A motor shaft plugs into a stack of wooden layers that drives a marble machine. This layer has two jobs: it helps to grip the shaft, and it must be unable to slip into the bearing hole in front of it.

- The shaft is 7 mm across, with two flats 4.8 mm apart, and reaches 2.8 mm into this layer.
- A flat key, 9 mm wide and 3 ± 0.2 mm thick, runs through the stack. Its forked end straddles the shaft, with one prong on each flat.
- In front, an 11.7 mm journal turns in a 12 mm hole in the frame. Behind lies a pinion with roots at 6.5 mm radius.
- A disc of 40 mm radius turns in the same plane, 50.15 mm away between axes.
- Torque is 60 N·mm lasting and 300 at stall.
- Yearly need: 3,000.

Shaft and key cross each other here, so the opening is the sum of both: a slot for the 9 mm key and a double-flatted hole for the shaft. Each is cut 0.08 mm under size for a press fit. The slot is 3.2 mm wide with crush ribs, because the key's thickness varies.

The outside is a 13 mm circle. That is 1 mm more than the bearing hole, so the ring cannot enter it, and it stays 3.6 mm clear of the neighbouring disc. The thinnest wall, at the slot's corners, is 6.5 − 4.7 = 1.8 mm.

Such a wall should not carry the stall torque alone. The ring is laser-cut from 3 mm MDF, so its faces are flat and can be glued to the journal and the pinion, which then share the load.

The part in CadQuery (millimetres):

```python
"""Socket spacer."""

import cadquery as cq

T, SCATTER = 3, 0.2  # every wooden piece; MDF to EN 622-1 is that much thicker or thinner
GRIP = 0.08  # a slot is this much shorter than the key that is pressed into it
RIB_R, RIB_INSET = 1.5, 1.1  # a slot takes the thickest sheet, and crush ribs on its sides centre the thinnest
PINION_KEY_W = 9
SPACER_D = 13
SHAFT_D = 7
SHAFT_FLATS = 4.8


def key_slot(width, grip=GRIP):
    """The slot for a flat key or tab of that width: tight at its ends, with crush ribs and room for glue along its sides."""
    rib_xs = (RIB_INSET - width / 2, width / 2 - RIB_INSET) if width > 4 * RIB_INSET else (0,)
    ribs = (
        cq.Workplane("XY")
        .pushPoints([(x, side * ((T - SCATTER) / 2 + RIB_R)) for x in rib_xs for side in (1, -1)])
        .circle(RIB_R)
        .extrude(T)
    )
    return cq.Workplane("XY").rect(width - grip, T + SCATTER).extrude(T).cut(ribs)


def shaft(grip=0):
    """The gear motor's 7 mm output shaft with its two flats."""
    flats = cq.Workplane("XY").rect(SHAFT_FLATS - grip, SHAFT_D + 1).extrude(T)
    return cq.Workplane("XY").circle((SHAFT_D - grip) / 2).extrude(T).intersect(flats)


diameter = SPACER_D
key_width = PINION_KEY_W
socket = True

layer = cq.Workplane("XY").circle(diameter / 2).extrude(T).cut(key_slot(key_width))
if socket:
    layer = layer.cut(shaft(GRIP))

result = layer
```
